This rod does two jobs in a horizontal air slide: it carries the piston, and it is one of the slide's two guides. It runs in two 20 mm ball bushes 196 mm apart and through a polyurethane seal beside each.

Measured from the rod's front end, the piston (16 mm long, 20.05 mm bore) sits from 163 to 179 mm and must be airtight on the rod. The front end stands in a 20 mm seat 5 mm deep, in a plate 15 mm thick. The rear end finishes flush with the outside of a second 15 mm plate, 351 mm from the front end. The rear plate grips the rod from outside.

The piston pushes with up to 392 N either way, and the guides carry 93 N hung 165 mm ahead of the front bush. Seals are slid on over both ends. 300 a year.

Balls roll directly on this rod, so it has to be hard and ground: I start from 20 mm hardened shafting, cut to 351 mm. Only the ends and three grooves are then machined, with CBN where the surface is hard.

Two circlip grooves, 19 mm at the root, hold the piston between them. Their shoulders see 392 N on 31 mm², about 13 MPa, so no thread or pin has to weaken the rod. Midway between them a groove of 18.45 mm root takes an O-ring that seals the piston's bore.

Both ends taper at 15° over 2 mm, so that a seal slides on without being cut. The front is tapped M12, 24 mm deep, for a screw through the plate. The rear stays plain because a clamp holds it, and a notch there would damage the seal that passes over.

CAD program (CadQuery, mm):

```python
"""H piston rod."""

import math
import cadquery as cq

PITCH = {4: 0.7, 5: 0.8, 6: 1, 8: 1.25, 12: 1.75}
RUN_OUT = 2  # pitches of drilled hole under a thread
MOUTH = 0.3  # chamfer at a tapped or reamed hole
RAMP_L, RAMP_ANGLE = 2, 15  # lead-in of a rod or tube end that a moving seal passes
PLATE_T = 15
H_STROKE, H_BORE = 100, 32
BLOCK_L = 52
MIDDLE_L = 122
H_LENGTH = MIDDLE_L + 2 * BLOCK_L
H_SHAFT_D = 20
H_SEAT_L = 5
H_SCREW_DEPTH = 24
H_SPAN = 361  # over both plates
H_HOME_GAP = 3
H_SHAFT_L = H_SPAN - (PLATE_T - H_SEAT_L)
H_PISTON_L = 16
H_PISTON_AT = H_SEAT_L + H_HOME_GAP + H_LENGTH / 2 + H_STROKE / 2 - H_PISTON_L / 2  # from the rod's front end
CLIP_SLOT = 1.3
CLIP_ROOT = 19
STATIC_ROOT, STATIC_W = 18.45, 1.4  # groove of the O-ring 18 x 1


def tan(degrees):
    return math.tan(math.radians(degrees))


RAMP = RAMP_L * tan(RAMP_ANGLE)  # on a side


def tapped(body, d, depth):
    """A tapped hole in the middle of the lower end."""
    pitch = PITCH[d]
    core = round(d - pitch, 1)
    return (
        body.faces("<Z").workplane(origin=(0, 0, 0)).hole(core, depth + RUN_OUT * pitch)
        .faces("<Z").workplane(origin=(0, 0, 0)).hole(d, depth)
        .faces("<Z").edges(cq.selectors.RadiusNthSelector(0)).chamfer(MOUTH)
    )


def groove(root, outer, start, width):
    """A ring-shaped cut about z."""
    return cq.Workplane("XY", origin=(0, 0, start)).circle(outer / 2).circle(root / 2).extrude(width)


def shaft(d, length, lead, lead_l):
    return (
        cq.Workplane("XZ")
        .polyline([
            (0, 0),
            (d / 2 - lead, 0),
            (d / 2, lead_l),
            (d / 2, length - lead_l),
            (d / 2 - lead, length),
            (0, length),
        ])
        .close()
        .revolve(360, (0, 0, 0), (0, 1, 0))
    )


ROD_GROOVES = (
    (CLIP_ROOT, H_PISTON_AT - CLIP_SLOT, CLIP_SLOT),
    (STATIC_ROOT, H_PISTON_AT + (H_PISTON_L - STATIC_W) / 2, STATIC_W),
    (CLIP_ROOT, H_PISTON_AT + H_PISTON_L, CLIP_SLOT),
)

rod = tapped(shaft(H_SHAFT_D, H_SHAFT_L, RAMP, RAMP_L), 12, H_SCREW_DEPTH)
for root, start, width in ROD_GROOVES:
    rod = rod.cut(groove(root, H_BORE, start, width))

result = rod
```
